To let a robot turn a full circle and still meet an end stop, a lug on its turret pushes this sliding block along a straight greased way, 255 mm from the turning axis, 45 mm to either side until a crushable cup on the block meets the way's end. Heights count from the way's floor: the way is 282 mm long and 62.4 mm wide, two rails cover its edges over the middle 170 mm of that length, from 21 to 33.7 mm, and leave a gap of 44 mm, and the lug, 46 mm wide, passes at 44 mm and above. Each cup is 30 mm across and 74 mm long, sits at 22 mm height behind a 6 mm floor with an M8 × 20 screw, and folds at about 80 kN; 300 blocks a year.

The push comes in at about 53 mm height and the cup resists at 22 mm, so 80 kN tries to tip the block with some 2500 N·m. A foot 62 mm wide and 20.8 mm high therefore runs under both rails. Above it the body is 42 mm wide and passes between them.

The cups' length and the travel leave 44 mm between the cup floors. With a recess 6 mm deep round each cup, the block is 56 mm long.

The head rises to 62 mm, which gives 18 mm of contact height. It is a wedge, 28 mm thick on the side toward the turning axis, and its flanks fall away by 15°. As the lug swings on while the cup folds, it keeps bearing near its own root.

Bending at the head's foot reaches about 80,000 × 13 × 14 / 23,900 = 610 MPa at the thick end. Mild steel would yield, so the block is milled from quenched and tempered 42CrMo4, then deburred and blackened.

CAD program (FreeCAD, mm):

```python
"""J1 stop dog. The turret's lug pushes it along its greased way from either side, so that J1 turns a little over a full circle before a cup meets the way's end."""

import math
import FreeCAD as App
import Part
from FreeCAD import Vector

DOG_FLOOR = 168
DOG_PLAY = 0.2
DOG_L, DOG_W, DOG_H, DOG_FOOT_W, DOG_BODY_H, DOG_HEAD_L, DOG_CUP_Z = 56, 42, 62, 62, 40, 28, 22
DOG_TAPER = 15  # degrees by which each flank of its head falls away from J1, so that the turret's lug bears near its root
RAIL_Z = 189

CUP_D = 30  # a stop of soft steel, screwed on by its floor
CUP_FLOOR, CUP_SCREW = 6, (8, 20)
PITCH = {3: 0.5, 4: 0.7, 5: 0.8, 6: 1, 8: 1.25, 10: 1.5, 12: 1.75, 16: 2}
TAP_DRILL = {3: 2.5, 4: 3.3, 5: 4.2, 6: 5, 8: 6.8, 10: 8.5, 12: 10.2, 16: 14}


def cup_cuts(side):
    """The seat of a cup and the tapped hole for its screw; the hole is drawn at its major diameter."""
    size, length = CUP_SCREW
    thread = math.ceil(length - CUP_FLOOR + 1.5 * PITCH[size])
    depth = math.ceil(thread + 2 * PITCH[size])
    r = TAP_DRILL[size] / 2
    point = r / math.tan(math.radians(140 / 2))
    inward = Vector(-side, 0, 0)
    face = Vector(side * DOG_L / 2, 0, DOG_CUP_Z)
    floor = face + inward * CUP_FLOOR
    return [
        Part.makeCylinder((CUP_D + 0.5) / 2, CUP_FLOOR, face, inward),
        Part.makeCylinder(size / 2, thread, floor, inward),
        Part.makeCylinder(r, depth, floor, inward),
        Part.makeCone(r, 0, point, floor + inward * depth, inward),
    ]


DOG_FOOT_H = RAIL_Z - DOG_FLOOR - DOG_PLAY

foot = Part.makeBox(DOG_L, DOG_FOOT_W, DOG_FOOT_H, Vector(-DOG_L / 2, -DOG_FOOT_W / 2, 0))
foot = foot.makeFillet(2, [e for e in foot.Edges if e.BoundBox.ZLength > DOG_FOOT_H / 2])

body = Part.makeBox(DOG_L, DOG_W, DOG_BODY_H, Vector(-DOG_L / 2, -DOG_W / 2, 0))

near = DOG_HEAD_L / 2  # half the head's thickness, on the side toward J1
far = near - DOG_W * math.tan(math.radians(DOG_TAPER))
head = Part.Face(Part.makePolygon([
    Vector(-near, -DOG_W / 2, DOG_BODY_H),
    Vector(near, -DOG_W / 2, DOG_BODY_H),
    Vector(far, DOG_W / 2, DOG_BODY_H),
    Vector(-far, DOG_W / 2, DOG_BODY_H),
    Vector(-near, -DOG_W / 2, DOG_BODY_H),
])).extrude(Vector(0, 0, DOG_H - DOG_BODY_H))

dog = foot.multiFuse([body, head]).removeSplitter()
result = dog.cut(cup_cuts(1) + cup_cuts(-1)).removeSplitter()
Part.show(result)
```
